Inside a UPS, battery strings on four levels are joined by upright conductors, three per cabinet, 2,400 a year. One design should serve all three positions.

Zero is the lower of two M6 insulators; the upper is at +370. They hold the conductor 30 mm off an earthed sheet, at up to 192 V DC to earth, or about 218 V on charge. String leads of 4 mm² arrive from the sides at −78, +108, +294 and +480: one at each height on the outer conductors, and two on the middle one, from both sides. The main lead, 16 mm², leaves at −165 in two positions and at +190 in the third. The total is 66 A.

The bay is closed afterwards, so no current-carrying joint may need retightening. There is room from −230 to +505, and 21 mm behind the insulators' ends. Air is at about 45 °C and carries traces of battery gas.

Joints that can't be retightened should not be bolted, so the leads are welded to the bar on the bench. Only the two insulator screws remain, and they carry no current.

The bar is flat copper, 20 × 3 mm and 670 mm long, from −175 to +495. That takes in the main lead at either height and the string leads at all four. The edges are plain, so a lead can be welded wherever a position needs it, and one part fits all three.

Its weakest section is at a 6.6 mm hole. Even with the full current there, the load is 66 / (13.4 × 3) = 1.6 A/mm². The whole length has about 0.2 mΩ and loses under 1 W.

It is laser-cut, since the outline is too simple and the number too small for a die. Tin protects it from the battery gas; the weld spots are masked, and varnished once the leads are on.

The model, in CadQuery:

```python
"""Battery bar. The strings' leads and the main lead are welded to it on the bench.

Origin: the middle of its lower end, 175 below the lower insulator; y points up.
BUS_Z and BUS_POSTS are heights above the floor, of the bar's ends and of the insulators.
"""

import cadquery as cq

CLEAR = {3: 3.4, 4: 4.5, 5: 5.5, 6: 6.6, 8: 9, 12: 13}  # clearance holes by thread
BUS = (20, 3)
BUS_Z = (145, 815)
BUS_POSTS = (320, 690)

result = (
    cq.Workplane("XY")
    .box(BUS[0], BUS_Z[1] - BUS_Z[0], BUS[1], centered=(True, False, False))
    .faces(">Z")
    .workplane(origin=(0, 0, 0))
    .pushPoints([(0, z - BUS_Z[0]) for z in BUS_POSTS])
    .hole(CLEAR[6])
)
```
